Two of these side plates, one on each face of the knee drive, form the lower leg of a walking robot. Origin: knee axis; x along the drive's case, y upward when the case is level, mm.

- Drive: flat lug faces 16 either side of its mid-plane, with M2 nuts at (30.5, ±13.5) and (36, ±8). A raised face, 20 wide and 3 proud, ends at x = 32.5.
- The thigh's arms turn about the origin, 21 from the mid-plane, outside plate and screw heads.
- An M3 pillar joins the plates at (64.5, −5).
- Foot block: M3 at (77.5, −70), with two tabs, 4 × 4, each 6 from that point on a line 55° below x.
- Load: 11.4 N at the foot, (92, −91); 1.4 N m about the knee when blocked.
- Keep it light, as it swings with every step.
- 3,600 a year.

Everything this plate joins lies in one plane, so it stays flat: 1.9 mm 5052-H32, laser-cut and anodised. With a 2 mm screw head it stands 3.9 mm off the lug face, and the thigh's arm passes at 5 mm.

A notch 21 mm wide, to x = 33, clears the drive's raised face. From there the outline bends down past the pillar and tapers to the foot. Two windows leave a triangulated frame and save about 3.5 g a plate, some 40 g on a robot.

The foot block is located by two slots of 4.3 mm for its tabs, so its single screw on each side needn't stop it turning. The M2 holes are 2.3 mm. If the side lugs alone took the blocked torque, each screw would see 1.4 N m / (27 mm × 2) = 26 N.

The part in build123d (millimetres):

```python
"""Shin plate."""

from build123d import *

PLATE_T = BRACKET_T = BEND_R = 1.9  # stock gauge
M2_CLEAR, M3_CLEAR = 2.3, 3.4
BOSS_W, BOSS_END = 20, 32.5
LUG_XS, LUG_Y = (6.5, 14.5, 22.5, 30.5), 13.5
END_LUG_X, END_LUG_Y = 36, 8
SHIN_TOP_X, SHIN_TOP_Y = 27.5, 16.5
SHIN_OUTLINE = [(SHIN_TOP_X, -SHIN_TOP_Y), (31, -SHIN_TOP_Y), (41, -22.5), (81.5, -84.5), (88.5, -80), (70, -3), (40, SHIN_TOP_Y), (SHIN_TOP_X, SHIN_TOP_Y)]
SHIN_WINDOWS = [[(44, -15.5), (59.5, -4.5), (44, 6.5)], [(49, -24), (72, -58), (77, -56), (66, -12.5)]]
SHIN_LUGS = [(x, s * y) for x, y in ((LUG_XS[3], LUG_Y), (END_LUG_X, END_LUG_Y)) for s in (1, -1)]
SHIN_SPACER, FOOT_AT, FOOT_ANGLE = (64.5, -5), (77.5, -70), 55
NOTCH_W, NOTCH_END = BOSS_W + 1, BOSS_END + 0.5
CARRIER_T = 4
TAB_X, TAB_L, TAB_PLAY = 6, 4, 0.3

with BuildPart() as plate:
    with BuildSketch() as outline:
        Polygon(*SHIN_OUTLINE, align=None)
        fillet(outline.vertices(), 2)
        RectangleRounded(2 * NOTCH_END, NOTCH_W, 1.5, mode=Mode.SUBTRACT)
    extrude(amount=PLATE_T)
    with BuildSketch() as openings:
        for window in SHIN_WINDOWS:
            Polygon(*window, align=None)
        fillet(openings.vertices(), 1.5)
        with Locations(*SHIN_LUGS):  # AX-12A side and end lugs
            Circle(M2_CLEAR / 2)
        with Locations(SHIN_SPACER, FOOT_AT):
            Circle(M3_CLEAR / 2)
        with Locations(Pos(*FOOT_AT) * Rot(0, 0, -FOOT_ANGLE)), GridLocations(2 * TAB_X, 0, 2, 1):
            Rectangle(TAB_L + TAB_PLAY, CARRIER_T + TAB_PLAY)
    extrude(amount=PLATE_T, mode=Mode.SUBTRACT)

result = plate.part
```
